This part closes the top of a satellite's instrument housing and ties its walls together. Coordinates are in mm from the craft's axis.

- Wall tops have M5 nuts at:
  - front: y = -290, x = -150, -49, 52, 153, 254;
  - side: x = -235, y = 195 and -35;
  - two slanting walls, 15 mm inside their lines: from (304, 522) to (-249, 252), at 110, 210, 300, 420 and 540 along it; from (-250, -85) to (-202, -303), at 80 and 170.
- Two posts of the radiometer end in M6 threads at (255, -105) and (255, 305). At 5 g they push sideways with 300 N together, which must reach the walls.
- A magnetometer's stand needs four M5 threads at x = 54 and 102, y = -261 and -139.
- A thermal blanket covers the top. Low mass matters.
- One a year.

The 300 N acts in the roof's own plane, so a flat sheet carries it to the walls in shear and needs no ribs. At each post 150 N bears on 6 × 1.5 mm: 17 MPa. A thickness of 1.5 mm is therefore ample.

Since the blanket closes the top, the sheet may be open. Three round openings of 170 mm take out 3 × 22,700 × 1.5 mm³, or 0.28 kg of 1.5 kg. They keep clear of the posts and the magnetometer, and the narrowest bridge between them is 39 mm.

The sheet is too thin to tap for M5, so the magnetometer's four holes are 6.4 mm, for self-clinching nuts. The wall screws have 5.5 mm holes and the posts 6.6 mm, which take up the walls' tolerances.

6061-T6 sheet is cut by laser in one operation, with nothing to bend.

CAD program (CadQuery, mm):

```python
"""Roof."""

import cadquery as cq

CLEAR = {3: 3.4, 4: 4.5, 5: 5.5, 6: 6.6, 8: 9}  # clearance holes
CLINCH_HOLE = 6.4  # for an M5 self-clinching nut
SADDLES = {
    "Magnetometer bridge": (92, 76, 0, 70, -34, 34, 2),
}
WALL_HOLE = 15
ARRAY_AT = (265, 100, 1742)
ARRAY_POST = 20
ARRAY_POST_X = 205
PRISM_T = 1.5
WALLS = {  # first corner, angle, length, screws along it
    "Front frame": ((-201, -305), 0, 505, (51, 152, 253, 354, 455)),
    "Rear frame": ((304, 522), 206, 615, (110, 210, 300, 420, 540)),
    "Side wall": ((-250, 250), 270, 334, (55, 285)),
    "Facet wall": ((-250, -85), 282.5, 223, (80, 170)),
}
ROOF = [(-202, -304), (305, -304), (305, 523), (-251, 252), (-251, -85)]
ROOF_UNIT = (78, -200)


def saddle_feet(name):
    width, _, _, _, front, back, _ = SADDLES[name]
    return [(side * (width / 2 + WALL_HOLE), y) for side in (-1, 1) for y in (front + 10, back - 10)]


def wall_place(name):
    corner, angle, *_ = WALLS[name]
    return cq.Location((*corner, 0), (0, 0, 1), angle)


def array_posts():
    return [(ARRAY_AT[0] - ARRAY_POST / 2, ARRAY_AT[1] + side * ARRAY_POST_X) for side in (-1, 1)]


def roof_bridge():
    return cq.Location((*ROOF_UNIT, 0), (0, 0, 1), 90)


def flat(place, x, y):
    return (place * cq.Location((x, y, 0))).toTuple()[0][:2]


roof = (
    cq.Workplane("XY")
    .polyline(ROOF)
    .close()
    .extrude(PRISM_T)
    .faces(">Z")
    .workplane(origin=(0, 0, PRISM_T))
    .pushPoints([(-90, 80), (110, 20), (110, 250)])
    .hole(2 * 85)
    .pushPoints([flat(wall_place(name), x, WALL_HOLE) for name in WALLS for x in WALLS[name][3]])
    .hole(CLEAR[5])
    .pushPoints(array_posts())
    .hole(CLEAR[6])
    .pushPoints([flat(roof_bridge(), *spot) for spot in saddle_feet("Magnetometer bridge")])
    .hole(CLINCH_HOLE)
)

result = roof
```
